The upper shell of a toy's hand-held remote closes the case and holds two rocking pads and five keys in place. Heights are from the table; x and y from the middle.

- Lower shell: meets it at 14 mm. Outline: two circles of radius 24 at x = ±33.5, joined by a block from y = -24 to 26. Its tongue is 1.2 high, 0.95 to 1.8 inside that outline.
- Board: upper face at 19.2; 2.2 screws rise through it to 24 at (±45, ±12.5).
- Keys: at (0, 0) and (±7.2, ±11.5), tops at 27, with flanges from 22.6 to 23.77; a finger presses them 0.8 down from there, and a rubber mat pushes them back up.
- Pads: 26 across at x = ±33.5, rocking 5 degrees on pins 2.3 across at height 22.6, which reach 16 from the pad's centre. The left pins lie along x, the right along y.
- Pull on a pad: 67 N.
- The shell itself stays under 30 high.
- 100,000 a year.

Everything here is assembled from below and pushed up by the mat, so the roof's underside is the working face. I set it at 23.8 mm, just over the key flanges and pad pins. The shell is ABS, moulded and parted at 14, with every opening along the draw.

The walls are 1.8. The roof is 2.4 thick over the round ends, where it rises to 26.2, and 2.0 round the keys. A bevel thins it to 1.8 round the pads' openings, over the inner half of the pins' bearing, and it is 1.4 in the strips between the key field and the round ends.

Each key has 0.2 clearance. The pads' openings are 26.8 across, and each pin reaches 2.6 beyond that edge, so a pull lands on the roof. Pairs of small blocks, 2.6 apart, keep the pins in line and let them turn.

Four bosses, 4.6 across, come down to the board at 19.2 and clamp it. The screws reach 4.8 mm into them: 3.0 of full thread, and a point of 1.8. If one screw took the whole 67 N, the ABS round its thread would bear 67 / (π × 2.2 × 3.0) = 3.2 MPa in shear, which is little for it.

At the seam a groove 1.35 high takes the tongue and leaves 0.8 of wall outside it, or 0.5 where eight of the decorative grooves run down to the seam. Shallow grooves decorate the ends and the key field.

The part in build123d (millimetres):

```python
"""Remote top."""

import math
from collections import namedtuple
from functools import cache
from build123d import *

DRAFT = 0.6  # degrees, on the bosses, their bores and the grooves down the lobes
Screw = namedtuple("Screw", "d head high pilot clear boss well floor")
SMALL = Screw(2.2, 4.2, 1.83, 1.75, 2.4, 4.6, 4.7, 1.4)  # tapping screw 2.2
LIP = 1.2  # height of the stepped lip between shells
BOARD_T = 1.2
LOBE_X, LOBE_R, REMOTE_H, REMOTE_SEAM, REMOTE_WALL = 33.5, 24, 26.2, 14, 1.8
REMOTE_MIDDLE = [(-23, -24, 6), (23, -24, 6), (21.5, 26, 6), (-21.5, 26, 6)]
KEY_FIELD = [(-18, -19.5, 2), (18, -19.5, 2), (9, 0, 20), (17, 21, 2), (-17, 21, 2), (-9, 0, 20)]
LOZENGE, LOZENGE_LINES = [(6.8, -4.9, 1), (10.2, 0, 1), (6.8, 4.9, 1)], (6, 8.6, 0.9)  # grooves round and beside the middle key
LOBE_RING = 17
LOBE_LINES = (-105, 105, 170, 190)
LOBE_SEAMS = (-60, -20, 20, 60)
REMOTE_SCREWS = [(x, y) for x in (-45, 45) for y in (-12.5, 12.5)]
REMOTE_BOARD_Z = 18
PAD_R = 13
PAD_PIN = 2.4
KEY = [(-4.5, -5, 0.8), (1, -5, 0.8), (6, 2, 1), (4.5, 5, 0.8), (-4.5, 5, 0.8)]
KEY_AT = (7.2, 11.5)
MIDDLE_KEY = (10, 4.6)
KEY_FLANGE = 1.2
MAT_T = 1
DOME_H = 2.4
MAT_Z = REMOTE_BOARD_Z + BOARD_T
KEY_Z = MAT_Z + MAT_T + DOME_H
REMOTE_ROOF = KEY_Z + KEY_FLANGE
KEYS = [(x * KEY_AT[0], y * KEY_AT[1]) for x, y in ((1, 1), (-1, -1), (-1, 1), (1, -1), (0, 0))]
CUT = Mode.SUBTRACT


def tan(degrees):
    return math.tan(math.radians(degrees))


def level(axis, at=0):
    """The plane across an axis; on it, (u, v) are the two other coordinates in the order x, y, z."""
    return {"x": Plane.YZ.offset(at), "y": Plane.XZ.offset(-at), "z": Plane.XY.offset(at)}[axis]


def rect(u0, u1, v0, v1, r=0):
    return [(u0, v0, r), (u1, v0, r), (u1, v1, r), (u0, v1, r)]


def oblong(wide, high, r=0, at=(0, 0)):
    return rect(at[0] - wide / 2, at[0] + wide / 2, at[1] - high / 2, at[1] + high / 2, r)


def flipped(corners, side=-1):
    return [(side * c[0], *c[1:]) for c in corners]


def both(corners):
    """A symmetric outline from its half at +x."""
    return corners + flipped(corners)[::-1]


def outline(corners, grow=0):
    """A closed wire through the corners, rounded by their radii and moved out by grow."""
    points = [Vector(c[0], c[1]) for c in corners]
    turn = math.copysign(1, sum(a.cross(b).Z for a, b in zip(points, points[1:] + points[:1])))
    arcs = []
    for k, (point, corner) in enumerate(zip(points, corners)):
        a, b = (point - points[k - 1]).normalized(), (points[(k + 1) % len(points)] - point).normalized()
        bend = math.atan2(a.cross(b).Z, a.dot(b)) * turn
        out = Vector(a.Y + b.Y, -a.X - b.X).normalized() * turn
        point += out * (grow / math.cos(bend / 2))
        r = max(corner[2] + grow * math.copysign(1, bend), 0.25) if corner[2:] and corner[2] else 0
        run, sag = r * math.tan(abs(bend) / 2), math.copysign(r / math.cos(bend / 2) - r, bend)
        arcs.append((point - a * run, point - out * sag, point + b * run))
    edges = []
    for arc, after in zip(arcs, arcs[1:] + arcs[:1]):
        if (arc[0] - arc[2]).length > 1e-6:
            edges.append(Edge.make_three_point_arc(*arc))
        edges.append(Edge.make_line(arc[2], after[0]))
    return Wire(edges)


def prism(axis, corners, a, b, draft=0, grow=0):
    """An outline extruded along an axis from a to b; it widens on the way by the draft."""
    first, last = level(axis, a) * outline(corners, grow), level(axis, b) * outline(corners, grow + abs(b - a) * tan(draft))
    if draft:
        return Solid.make_loft([first, last], ruled=True)
    return Solid.extrude(Face(first), level(axis, b).origin - level(axis, a).origin)


def pin(axis, at, d, a, b, draft=0):
    """A round feature along an axis from a, where it is d across, to b."""
    start, end = (level(axis, w).from_local_coords(at) for w in (a, b))
    place = Plane(start, x_dir=level(axis).x_dir + level(axis).y_dir * 0.7, z_dir=end - start)
    if draft:
        return Solid.make_cone(d / 2, d / 2 + abs(b - a) * tan(draft), abs(b - a), place)
    return Solid.make_cylinder(d / 2, abs(b - a), place)


def spun(corners, start=0, arc=360, at=Plane.XY):
    """A profile (radius, height) revolved about the z of a plane."""
    return at * Solid.revolve(Face(Plane.XZ * outline(corners)), arc, Axis.Z).rotate(Axis.Z, start)


def one(shapes):
    return shapes[0].fuse(*shapes[1:]) if shapes[1:] else shapes[0]


def boss(axis, at, meet, end, screw):
    return pin(axis, at, screw.boss, meet, end, DRAFT)


def pilot(axis, at, meet, end, screw):
    return pin(axis, at, screw.pilot, meet, end, -DRAFT)


def lobe(end, edge, wall=0):
    r = LOBE_R - wall
    return spun([(0, REMOTE_SEAM), (r, REMOTE_SEAM), (r - 0.5, end, edge), (0, end)], 180)


def on_lobes(shape, angles=(0,)):
    """Copies on both lobes, with x pointing outward and then turned."""
    return [Pos(s * LOBE_X, 0) * Rot(0, 0, 90 - 90 * s + a) * shape for s in (-1, 1) for a in angles]


def lobe_seam(end, edge):
    """A groove that follows a lobe from its seam to the flat face at end."""
    way = math.copysign(1, end - REMOTE_SEAM)
    return prism("z", rect(LOBE_RING if way > 0 else LOBE_R - 3, LOBE_R + 1, -0.3, 0.3), REMOTE_SEAM, end + way, DRAFT) - lobe(end - way * 0.3, edge - 0.3, 0.3)


def remote_body(top, wall=0):
    """The two lobes and the block between them, above the seam or below it."""
    end, edge = ((REMOTE_ROOF if wall else REMOTE_H), 6 - wall) if top else (wall, 2.5 - wall)
    high = end - (1 if top and not wall else 0)
    block = prism("z", REMOTE_MIDDLE, REMOTE_SEAM, high, -2, -wall)
    block = block.fillet(min(edge, 4.5 - wall), block.edges().group_by(Axis.Z)[-top])
    return block.fuse(*on_lobes(lobe(end, edge, wall))).clean()


def remote_lip(outer, inner, tall):
    ring = lambda grow: one([prism("z", REMOTE_MIDDLE, REMOTE_SEAM, REMOTE_SEAM + tall, 0, grow)] + [pin("z", (s * LOBE_X, 0), 2 * (LOBE_R + grow), REMOTE_SEAM, REMOTE_SEAM + tall) for s in (-1, 1)])
    return ring(outer) - ring(inner)


def key_outline(k):
    """Keys 0 and 1 are one piece, 2 and 3 its mirror image, 4 is the middle key."""
    return oblong(*MIDDLE_KEY, 1) if k == 4 else flipped(KEY, 1 if k < 2 else -1)


def key_place(k, z=0):
    return Location((*KEYS[k], z), (0, 0, 180 * (KEYS[k][1] < 0)))


def pad_place(side, z=0):
    """The left pad rocks about x, the right one about y."""
    return Location((side * LOBE_X, 0, z), (0, 0, 45 + 45 * side))


@cache
def make_remote_top():
    field, (start, end, apart) = REMOTE_H - 0.4, LOZENGE_LINES
    grooves = on_lobes(prism("x", oblong(0.8, 2, 0, (0, REMOTE_H + 0.6)), LOBE_RING, LOBE_R), LOBE_LINES) + on_lobes(lobe_seam(REMOTE_H, 6), LOBE_SEAMS)
    grooves += on_lobes(spun(rect(LOBE_RING - 0.3, LOBE_RING + 0.3, REMOTE_H - 0.45, REMOTE_H + 1), 45))
    grooves += [prism("z", both(LOZENGE), field - 0.3, field + 1, 0, 0.3) - prism("z", both(LOZENGE), field - 1, field + 2, 0, -0.3)]
    grooves += [prism("z", flipped(rect(start, end, t * apart - 0.25, t * apart + 0.25), s), field - 0.3, field + 1) for s in (-1, 1) for t in (-1, 1)]
    guides = [pad_place(s) * prism("z", oblong(2.2, 1.2, 0, (t * (PAD_R + 1.9), u * (PAD_PIN / 2 + 0.7))), KEY_Z - 1.3, REMOTE_ROOF + 0.5) for s in (-1, 1) for t in (-1, 1) for u in (-1, 1)]
    with BuildPart() as top:
        add(remote_body(1))
        add(prism("z", KEY_FIELD, REMOTE_H - 1.5, field, -15))
        add(remote_body(1, REMOTE_WALL).cut(*[boss("z", at, MAT_Z, REMOTE_H, SMALL) for at in REMOTE_SCREWS]), mode=CUT)
        add(guides)  # they hold the pads' pins
        add([pin("z", (s * LOBE_X, 0), 2 * PAD_R + 0.8, KEY_Z, REMOTE_H + 1) for s in (-1, 1)], mode=CUT)
        add([pin("z", (s * LOBE_X, 0), 2 * PAD_R + 3.6, REMOTE_H - 0.6, REMOTE_H + 1, 30) for s in (-1, 1)] + grooves, mode=CUT)
        add([key_place(k) * prism("z", key_outline(k), KEY_Z, REMOTE_H + 1, 0, 0.2) for k in range(len(KEYS))], mode=CUT)
        add([pilot("z", at, MAT_Z, REMOTE_H - 1.5, SMALL) for at in REMOTE_SCREWS], mode=CUT)
        add(remote_lip(-0.8, -REMOTE_WALL - 0.4, LIP + 0.15), mode=CUT)
    return top.part


result = make_remote_top()
```
